Assemblers reach into a robot's turning shoulder through an opening in its back. Close that opening, once per arm, 300 a year.

The datum is the arm's vertical base axis, with heights from the underside of its foot. The casting ends in a flat face 56 mm behind the axis, 114 mm wide and from 199 to 324 high, with its edges rounded to about 10 mm. The opening in it is 78 wide, from 219 to 310 high. M3 threads are 48 mm to each side at heights 214 and 306. A 1.5 mm sponge seal goes between, squeezed to 1.05.

Nothing inside projects through the opening. Below, a fixed stop reaches a height of 198 between 64 and 86 mm from the axis, and the cap sweeps over it. The casting's curved top should run on without a ledge. Expect dust and splashes of water.

A flat plate would close the hole but leave a ledge all round. I let the shoulder's curves run on instead, into a rounded cap 28 mm deep. Its lowest point is at the middle of the seam, just above 198 mm but only 57 mm from the axis, inside the stop's track. From there it rises to the back and, by 1° of draft, to the sides, so it passes over the fixed stop with about 0.7 mm to spare.

The cap bears no load, and a doubly rounded shell suits moulding: ABS, 2.5 mm thick, in a two-plate mould. The sides lean in by 3° behind the seam so that the piece releases.

Four M3 screws go in from behind, in pockets that open to the sides and draw with the mould. Their seats are 5 mm thick. Under each, a land 1.05 mm high touches the casting, so the sponge is squeezed by 30% and no more.

CAD program (build123d, mm):

```python
"""Shoulder cap. x runs forward from the arm's base axis, y to the side, and z up from the underside of the foot.

It is drawn 1.05 mm ahead of its place: its rim lies at x = -56, on the casting's face, and its lands reach to -54.95.
"""

import math
from dataclasses import dataclass
from functools import cache
from build123d import *

def polar(r, angle, about=(0, 0)):
    return about[0] + r * math.cos(math.radians(angle)), about[1] + r * math.sin(math.radians(angle))


def grid(du, dv, about=(0, 0)):
    return [(about[0] + a * du, about[1] + b * dv) for a, b in ((1, 1), (-1, 1), (-1, -1), (1, -1))]


def oblong(u0, v0, u1, v1, r):
    return [(u1 - r, v1 - r, r), (u0 + r, v1 - r, r), (u0 + r, v0 + r, r), (u1 - r, v0 + r, r)]


J2_AHEAD = 100
J2_HIGH = 340
DRAFT = 1  # degrees; the outline narrows by it toward each side, and each pocket toward its seat
SHELL, MOULD_DRAFT, PIN_DRAFT = 2.5, 1.5, 0.6  # the wall, and the drafts of the lands and of the screw holes
FOAM_GAP = 1.05
LAND_WIDE = 5.6
PITCH = {2.5: 0.45, 3: 0.5, 4: 0.7, 5: 0.8, 6: 1.0, 8: 1.25}
CORE = {2.5: 2.05, 3: 2.5, 4: 3.3, 5: 4.2, 6: 5.0, 8: 6.8}
CLEAR = {2.5: 2.9, 3: 3.4, 4: 4.5, 5: 5.5, 6: 6.6, 8: 9.0}
SINK = {2.5: 5.0, 3: 6.5, 4: 8.0, 5: 10.0, 6: 12.0, 8: 19.0}
J2_AT = (J2_AHEAD, J2_HIGH)
SHOULDER = [(58, 208, 15), (61, 243, 12), (*J2_AT, -67), (18, 319, 12), (-29, 276, 55), (-34, 243, 50)]
SHOULDER_HALF = 57
SHOULDER_EDGE = 10
SHOULDER_SEAM = -56
ELBOW = [(42, -65, 16), (46, 42, 12), (-14, 8, 46), (-66, 11, -6), (-69, -6, 9), (-45, -48, 33)]
ELBOW_HALF = 41
ELBOW_BEVEL = ((ELBOW_HALF, -62), (31, -81))  # for another cap, at the elbow; this one has no such flat
NOTCH, CAP_LEAN, CAP_SEAT = 6.4, 3, 5
PLANES = {"X": Plane.YZ, "Y": Plane.XZ, "Z": Plane.XY}


def sign(way):
    return 1 if way[0] == "+" else -1


def against(way):
    return ("-" if way[0] == "+" else "+") + way[1]


def spot(way, point, level):
    u, v = point[:2]
    return Vector({"X": (level, u, v), "Y": (u, level, v), "Z": (u, v, level)}[way[-1]])


def seat(way, level, point=(0, 0), angle=0):
    """A place on that face, with z along the way and x at the angle."""
    return Location(Plane(spot(way, point, level), spot(way, polar(1, angle), 0), spot(way, (0, 0), sign(way))))


def arcs(circles, inset=0):
    """For each circle: its centre and radius, and the angles at which the outline meets and leaves it."""
    circles = [(u, v, r - inset) for u, v, r in circles]
    leave = [math.degrees(math.atan2(b[1] - a[1], b[0] - a[0]) - math.acos((a[2] - b[2]) / math.dist(a[:2], b[:2])))
             for a, b in zip(circles, circles[1:] + circles[:1])]
    return [(c[:2], c[2], a, a + ((b - a) % 360 if c[2] >= 0 else -((a - b) % 360))) for c, a, b in zip(circles, leave[-1:] + leave, leave)]


def outline(circles, inset=0):
    with BuildSketch() as sketch:
        if len(circles) == 1:
            with Locations(circles[0][:2]):
                Circle(circles[0][2] - inset)
        else:
            corners = arcs(circles, inset)
            with BuildLine():
                for (centre, r, a, b), (next_centre, next_r, c, _) in zip(corners, corners[1:] + corners[:1]):
                    if r:
                        ThreePointArc(polar(r, a, centre), polar(r, (a + b) / 2, centre), polar(r, b, centre))
                    Line(polar(r, b, centre), polar(next_r, c, next_centre))
            make_face()
    face = sketch.face()
    return face if face.normal_at().Z > 0 else -face


def prism(axis, circles, start, end, inset=0, taper=0):
    """The outline extruded along the axis; with a taper it narrows from start to end."""
    normal = -1 if axis == "Y" else 1
    plane = PLANES[axis].offset(normal * start)
    with BuildPart() as part:
        extrude(plane * outline(circles, inset), amount=abs(end - start), taper=taper)
        if normal * (end - start) < 0:
            mirror(about=plane, mode=Mode.REPLACE)
    return part.part


def rod(axis, point, d, start, end, taper=0):
    return prism(axis, [(*point, d / 2)], start, end, taper=taper)


def block(x0, x1, y0, y1, z0, z1):
    return prism("Z", oblong(min(x0, x1), min(y0, y1), max(x0, x1), max(y0, y1), 0), z0, z1)


def spun(profile):
    """A profile of (radius, z) revolved about z."""
    with BuildPart() as part:
        with BuildSketch(Plane.XZ):
            with BuildLine():
                Polyline(*profile, close=True)
            make_face()
        revolve(axis=Axis.Z)
    return part.part


def bevel_plane(inset, lean=0, seam=0):
    """The elbow's bevel on the -y side, facing inward."""
    (y0, z0), (y1, z1) = ELBOW_BEVEL
    inward = Vector(0, z0 - z1, y0 - y1).normalized()
    return Plane(Vector(seam, -y0, z0) + inward * inset, z_dir=inward + Vector(math.tan(math.radians(lean)), 0, 0))


def pillow(circles, half, edge, inset=0, lean=0, seam=0):
    """A side outline made solid, with draft from y = 0 and rounded edges; lean draws its sides in behind the seam."""
    side = Plane((seam, inset - half, 0), z_dir=(math.sin(math.radians(lean)), math.cos(math.radians(lean)), 0))
    with BuildPart() as part:
        add(prism("Y", circles, 0, -half - 10, inset, DRAFT))
        split(bisect_by=side)
        fillet(part.faces().filter_by(Plane(side.origin, z_dir=side.z_dir)).sort_by(Axis.Y)[0].edges(), edge)
        if circles is ELBOW:
            split(bisect_by=bevel_plane(inset, lean, seam))
        mirror(about=Plane.XZ)
    return part.part


@dataclass
class Holes:
    """kind: "drill", "flat" (a counterbore or spot face), "ream" or "tap" (drawn at the major diameter)."""
    way: str
    top: float
    floor: float
    points: list
    d: float
    kind: str = "drill"

    @property
    def drilled(self):
        """The level that the drill's full diameter reaches."""
        return self.floor - sign(self.way) * {"tap": 1.6 * PITCH.get(self.d, 0), "ream": 1}.get(self.kind, 0)

    @property
    def drill(self):
        return {"tap": CORE.get(self.d), "ream": round(self.d) - 0.2}.get(self.kind, self.d)

    def solids(self):
        r, small, deep, deeper = self.d / 2, self.drill / 2, abs(self.top - self.floor), abs(self.top - self.drilled)
        point = 0 if self.kind == "flat" else small * math.tan(math.radians(20))
        steps = [(r, -deep), (small, -deep), (small, -deeper)] if small < r else [(r, -deep)]
        hole = spun([(0, 0), (r, 0), *steps, (0, -deeper - point)])
        return [seat(self.way, self.top, p) * hole for p in self.points]


@dataclass
class Screws:
    """Socket screws that go in from the way: their heads bear at head, and the two pieces meet at joint."""
    way: str
    head: float
    joint: float
    points: list
    m: int
    long: int

    def clear(self, flip=False):
        past = sign(self.way)
        if flip:
            return Holes(against(self.way), self.joint, self.head + past, self.points, CLEAR[self.m])
        return Holes(self.way, self.head, self.joint - past, self.points, CLEAR[self.m])

    def sunk(self, top):
        return Holes(self.way, top, self.head, self.points, SINK[self.m], "flat")

    def tapped(self, through=0):
        """Blind, or through a wall of that thickness."""
        floor = self.joint - sign(self.way) * (through + 2.2 * PITCH[self.m]) if through else self.head - sign(self.way) * (self.long + 1.6 * PITCH[self.m])
        return Holes(self.way, self.joint, floor, self.points, self.m, "tap")


SHOULDER_CAP_SCREWS = Screws("-X", SHOULDER_SEAM - FOAM_GAP - CAP_SEAT, SHOULDER_SEAM, grid(48, 46, (0, 260)), 3, 12)


def notch(axis, point, angle, start, end, grow=0):
    """The open pocket in which a screw's head lies, wider at its mouth (start)."""
    r = NOTCH / 2 + 0.2 + grow
    return prism(axis, [(*point, r), (*polar(12, angle, point), r + 1)], start, end, taper=DRAFT)


def cap_ways(screws):
    return [(p, 0 if p[0] > 0 else 180) for p in screws.points]


def land(point, angle, grow=0):
    """From a screw out over the edge."""
    return [(*p, LAND_WIDE / 2 + grow) for p in (point, polar(12, angle, point))]


def cap_halves(circles, half, edge, screws):
    behind = block(screws.joint - 60, screws.joint, -80, 80, -120, 400)
    ways, inside = cap_ways(screws), block(screws.joint, screws.joint + FOAM_GAP, -half + 0.05, half - 0.05, -120, 400)
    with BuildPart() as skin:
        add(pillow(circles, half, edge, 0, CAP_LEAN, screws.joint) & behind)
        add([notch("X", p, a, screws.joint - 32, screws.joint - CAP_SEAT) for p, a in ways], mode=Mode.SUBTRACT)
        add([prism("X", land(p, a), screws.joint, screws.joint + FOAM_GAP, taper=MOULD_DRAFT) & inside for p, a in ways])
    with BuildPart() as room:
        add(pillow(circles, half, edge - SHELL, SHELL, CAP_LEAN, screws.joint) & behind)
        add([notch("X", p, a, screws.joint - 32, screws.joint + 1, 2) for p, a in ways], mode=Mode.SUBTRACT)
        add([rod("X", p, CLEAR[3] + 0.2, screws.joint + FOAM_GAP, screws.joint - CAP_SEAT, PIN_DRAFT) for p in screws.points])
    return skin.part, room.part


SHOULDER_CAP = (SHOULDER, SHOULDER_HALF, SHOULDER_EDGE, SHOULDER_CAP_SCREWS)


def moulding(skin, room):
    with BuildPart() as part:
        add(skin)
        add(room, mode=Mode.SUBTRACT)
    return part.part


@cache
def make_shoulder_cap():
    return moulding(*cap_halves(*SHOULDER_CAP))


def point(at, *local):
    return [round(v, 3) for v in (at * Pos(*(local or (0, 0, 0)))).position]


result = make_shoulder_cap()
```
